An inspection scanner throws a laser line onto the surface ahead of it. This arm carries the laser and lets the operator tilt it.

Datum: the tilt axis, which is horizontal and runs across the scanner.
- Laser barrel: 16 mm diameter, 68 long, 30 g. Its axis stands square to the arm, 23 mm out from the tilt axis. It must slide for setting, then hold.
- Pivot: a 5 mm screw shank that also squeezes the arm sideways to lock it.
- Fork: 16 mm wide, with a flat floor 6.2 mm behind the tilt axis. Washers take 0.5 mm at one side and 0.8 at the other.
- Travel: 27° in all, 13.5° each way from square to the floor, with a firm stop at both ends.
- The laser's 2.4 mm lead passes through the arm in a rubber grommet for a 4.5 mm hole.
- Splashes, knocks, 0 to 40 °C. 150 a year.

One milled 6061 piece does three jobs: pivot, stop and clamp. It is anodised against splashes.

The body is 14.4 mm wide, which leaves room for the washers in the 16 mm fork. The pivot bore is reamed to 5.03, so the laser doesn't wobble on its shank.

The tail needs no separate stop. It ends 5 mm behind the axis and is 11.3 mm thick. Turned by 13.5°, its corner reaches 5 cos 13.5° + 5.65 sin 13.5° = 6.2 mm, which is the fork's floor. The upper corner stops it one way, the lower corner the other.

Round the barrel the arm widens to 20 mm, which leaves a 2 mm wall on either side. A 1 mm slit runs from the 16 mm bore out through the nose, and an M2 screw across it closes the bore. The screw's head is sunk into one side, and the thread is cut in the other. The 4.5 mm lead hole lies between pivot and barrel.

The model, in build123d:

```python
"""Laser clamp."""

from build123d import *

Y = Vector(0, 1, 0)
Z = Vector(0, 0, 1)
CLAMP_T, CLAMP_W, CLAMP_TAIL, CLAMP_REACH, CLAMP_R, CLAMP_NOSE, CLAMP_SLIT = 11.3, 14.4, 5, 23, 10, 14, 1
PINCH_AT, PINCH_SEAT, LEAD_AT = 10.3, 4.5, 11.5
CLAMP_HOLE = 4.5
LASER_D = 16
THREADS = {1.6: (0.35, 1.25, 1.8), 2: (0.4, 1.6, 2.2), 3: (0.5, 2.5, 3.4), 5: (0.8, 4.2, 5.5)}
M2_BORE = 4.3
FIT = 0.03


def outline(points, round_by=0):
    with BuildSketch() as sketch:
        with BuildLine():
            Polyline(*points, close=True)
        make_face()
        if round_by:
            fillet(sketch.vertices(), round_by)
    return sketch.sketch


def disc(r, centre=(0, 0)):
    with BuildSketch() as sketch:
        with Locations(centre):
            Circle(r)
    return sketch.sketch


def rod(start, along, d, length, mode=Mode.ADD):
    extrude(Plane(start, z_dir=along) * disc(d / 2), length, dir=along, mode=mode)


def hole(start, along, d, depth, **more):
    """A drilled hole; more: tap, tap_depth, pitch, countersink, ream."""
    return {"at": Vector(start), "along": Vector(along).normalized(), "d": d, "depth": depth, **more}


def tapped(start, along, size, reach):
    """A tapped hole for a screw that goes in by reach."""
    pitch, core, _ = THREADS[size]
    return hole(start, along, core, round(reach + 3.2 * pitch, 1), tap=size, tap_depth=round(reach + 1.6 * pitch, 1))


def reamed(start, along, size, depth):
    return hole(start, along, round(size - 0.2, 1), depth, ream=size, countersink=round(size + 0.6, 1))


def drill(holes):
    cutters = []
    for h in holes:
        r, depth = h.get("ream", h["d"]) / 2, h["depth"]
        if "tap" in h:
            wall = [(r, h["tap_depth"]), (h["tap"] / 2, h["tap_depth"]), (h["tap"] / 2, -0.5)]
        elif "countersink" in h:
            wall = [(r, h["countersink"] / 2 - r), (h["countersink"] / 2 + 0.5, -0.5)]
        else:
            wall = [(r, -0.5)]
        shape = Solid.revolve((Plane.XZ * outline([(0, -0.5), (0, depth + 0.6 * r), (r, depth), *wall])).face(), 360, Axis.Z)
        cutters.append(Plane(h["at"], z_dir=h["along"]) * shape)
    add(cutters, mode=Mode.SUBTRACT)


PINCH = Vector(CLAMP_REACH + PINCH_AT, 0, 0)
CLAMP_HOLES = [
    reamed((0, -CLAMP_W / 2, 0), Y, 5 + FIT, CLAMP_W + 2),
    hole((LEAD_AT, 0, CLAMP_T / 2), -Z, CLAMP_HOLE, CLAMP_T + 1, countersink=CLAMP_HOLE + 0.6),
    tapped(PINCH - Y * PINCH_SEAT, Y, 2, 2 * PINCH_SEAT + 3),
    hole(PINCH - Y * PINCH_SEAT, Y, THREADS[2][2], PINCH_SEAT - CLAMP_SLIT / 2 + 0.2),
]
holes = True

half = [(-CLAMP_TAIL, CLAMP_W / 2), (CLAMP_REACH - 10, CLAMP_W / 2), (CLAMP_REACH - 3, CLAMP_R), (CLAMP_REACH + 5, CLAMP_R), (CLAMP_REACH + CLAMP_NOSE, 4.5)]
with BuildPart() as clamp:
    with BuildSketch() as sketch:
        Polygon(*[(x, -y) for x, y in half], *reversed(half), align=None)
        for (x, _), r in zip(half[1:], (8, 10, 9, 2)):
            fillet([v for v in sketch.vertices() if abs(v.X - x) < 1e-6], r)
        with Locations((CLAMP_REACH, 0)):
            Circle(LASER_D / 2, mode=Mode.SUBTRACT)
    extrude(amount=CLAMP_T / 2, both=True)
    if holes:
        with Locations(PINCH):
            Box(CLAMP_NOSE, CLAMP_SLIT, CLAMP_T, mode=Mode.SUBTRACT)
        rod(PINCH - Y * PINCH_SEAT, -Y, M2_BORE, CLAMP_R, Mode.SUBTRACT)
        drill(CLAMP_HOLES)

result = clamp.part
```
